A drone of 25 kg stands on four of these. Each runs from the frame, out sideways and down to a skid, and has to give a little on landing.

Origin: the mouth of the frame's holder, 477 mm over the ground, with x outward.
- Holder: a bonded ring of 20.3 bore takes the part from x = −60 to x = 2. A 5 mm screw crosses it at x = −6, horizontal and square to x.
- Foot: a vertical cup at x = 266, bore 20.2. Its seat is 22 over the ground and its rim 67.

At 1.5 m/s, on ground where the feet slide, each foot pushes straight up with as much as 577 N. A camera and its payload hang between the legs, so nothing may brace them across. Wet grass and grit are normal. Yearly need: 320.

With no brace allowed, the leg is a cantilever that works as a spring. I roll it from 20 × 1.2 mm 7075-T6 tube, the outside that both joints expect.

The bend takes the whole 266 mm of reach as one quarter circle. That is 13 diameters, and the outer fibre stretches by 10 / 266 = 4%, which the hard alloy can follow when rolled. A tight bend would stretch it far more. A straight root of 60 mm goes into the holder, and 189 mm of straight tube goes down to the foot.

Bending is worst where the tube leaves its ring: 577 × 0.264 = 152 N m on 314 mm³, or 485 MPa. The alloy yields at about 500, so the margin is very thin, and a drop test must confirm it.

The screw's hole lies on the neutral axis of that bending, where it costs the least strength. It is reamed after rolling, so that it is square to the finished curve.

CAD program (CadQuery, mm):

```python
"""Leg. Its origin is the mouth of the sleeve."""

import cadquery as cq

TRACK = 734
LEG_TOP = 477
LEG_D = 20
LEG_WALL = 1.2
SLEEVE_L = 202
LEG_GRIP = 60
LEG_R = TRACK / 2 - SLEEVE_L / 2
FOOT_Z = 1
FOOT_SEAT = 21
RAIL_X = 95
LOCK_D = 5
LOCK_X = RAIL_X - SLEEVE_L / 2
LEG_STRAIGHT = LEG_TOP - LEG_R - FOOT_Z - FOOT_SEAT

path = (
    cq.Workplane("XZ")
    .moveTo(-LEG_GRIP, 0)
    .lineTo(0, 0)
    .tangentArcPoint((LEG_R, -LEG_R), relative=False)
    .lineTo(LEG_R, -LEG_R - LEG_STRAIGHT)
)
lock = cq.Workplane("XZ").center(LOCK_X, 0).circle(LOCK_D / 2).extrude(LEG_D, both=True)

leg = (
    cq.Workplane("YZ")
    .workplane(offset=-LEG_GRIP)
    .circle(LEG_D / 2)
    .circle(LEG_D / 2 - LEG_WALL)
    .sweep(path)
    .cut(lock)
)

result = leg
```
